The tilting part of a desktop solar tracker holds the panel, and above it the sensors that aim it. Origin: the panel's centre, y up.

- Panel 80 x 80 mm, taped on the front. Its solder pads at (±5, -20) mm need two 1 mm wires led out behind.
- Two side braces behind, 3 mm thick, centred at x = ±35 mm. Each has two tenons, 12 mm along y and 3 mm long, at y = 4 and -28 mm.
- A sensor board lies against the back. Around (0, 54), four light sensors 5.1 mm across look forward at (±7.5, ±7) mm. Its pin tails stand 1.4 mm proud at y = 74, within x = ±7 mm.
- Two crossed vanes in front: one tenon 3 x 8 mm at (0, 54), and two pegs 3 x 3 mm at (±6, 54).
- The tilt axis is at y = -12 mm, with a turntable 38 mm below it.
- Light weight matters, as a small servo lifts it. 3,000 a year.

All the neighbours meet a flat face or a 3 mm tenon, so this is one flat piece of 3 mm plywood, laser cut.

The main field is 100 x 84 mm. With the panel upright, its lower edge hangs 30 mm below the axis and clears the turntable by 8 mm. Above it, only a tongue 32 mm wide continues to y = 78 mm. Full width there would put another 68 x 36 mm of wood at the far end of the servo's lever.

The sensors look through 6.5 mm windows with rounded corners, at least 0.7 mm clear all round. The narrowest wood, 2.1 mm, is between a window and a peg mortise. That is acceptable where only light vanes are held.

A 24 x 3 mm slot takes the pin tails, so the board lies flat. A 24 x 8 mm slot behind the solder pads passes the wires. The brace mortises lie under the panel, which hides the tenon ends.

CAD program (FreeCAD, mm):

```python
"""Carrier."""

import FreeCAD as App
import Part
from FreeCAD import Vector

T, PLAY, CORNER = 3, 0.25, 5
UPRIGHT_GAP = 44
DROP = 12
BRACE_TENON, BRACE_PITCH = 12, 32
CARRIER_W, CARRIER_H, TONGUE_W, TONGUE_TOP = 100, 84, 32, 78
SLOT_W, SLOT_H, SLOT_Y = 24, 3, 74
CROSS_Y, EYE_X, EYE_Y, EYE, EYE_R = 54, 7.5, 7, 6.5, 2
VANE_TENON, PEG, PEG_X = 8, 3, 6
WIRE_SLOT_L, WIRE_SLOT_W, WIRE_Y = 24, 8, -20
SPLINE_TOP = 10
HORN_T = 1.5
HORN_TOP = SPLINE_TOP + HORN_T
SIDES = (-1, 1)
EYES = [(i * EYE_X, j * EYE_Y) for j in SIDES for i in SIDES]
BRACE_X = UPRIGHT_GAP / 2 + HORN_TOP


def block(x, y, w, h):
    return Part.makeBox(w, h, T, Vector(x - w / 2, y - h / 2, 0))


def round_corners(shape, radius):
    edges = [e for e in shape.Edges if abs(e.tangentAt(e.FirstParameter).z) > 0.99]
    return shape.makeFillet(radius, edges)


def slot(x, y, length, width):
    r = width / 2
    a = length / 2 - r
    outline = [
        Part.LineSegment(Vector(x - a, y - r, 0), Vector(x + a, y - r, 0)),
        Part.Arc(Vector(x + a, y - r, 0), Vector(x + a + r, y, 0), Vector(x + a, y + r, 0)),
        Part.LineSegment(Vector(x + a, y + r, 0), Vector(x - a, y + r, 0)),
        Part.Arc(Vector(x - a, y + r, 0), Vector(x - a - r, y, 0), Vector(x - a, y - r, 0)),
    ]
    wire = Part.Wire([s.toShape() for s in outline])
    return Part.Face(wire).extrude(Vector(0, 0, T))


tongue = block(0, TONGUE_TOP / 2, TONGUE_W, TONGUE_TOP)
eyes = [round_corners(block(x, CROSS_Y + y, EYE, EYE), EYE_R) for x, y in EYES]

carrier = block(0, 0, CARRIER_W, CARRIER_H).fuse(tongue).removeSplitter()
carrier = round_corners(carrier, CORNER)

cuts = eyes + [block(0, SLOT_Y, SLOT_W, SLOT_H)]
cuts += [block(i * PEG_X, CROSS_Y, PEG + PLAY, T + PLAY) for i in SIDES]
cuts.append(block(0, CROSS_Y, T + PLAY, VANE_TENON + PLAY))
# under the panel
cuts += [
    block(i * (BRACE_X + T / 2), -DROP + j * BRACE_PITCH / 2, T + PLAY, BRACE_TENON + PLAY)
    for i in SIDES
    for j in SIDES
]
cuts.append(slot(0, WIRE_Y, WIRE_SLOT_L, WIRE_SLOT_W))

for tool in cuts:
    carrier = carrier.cut(tool)

result = carrier
Part.show(result)
```
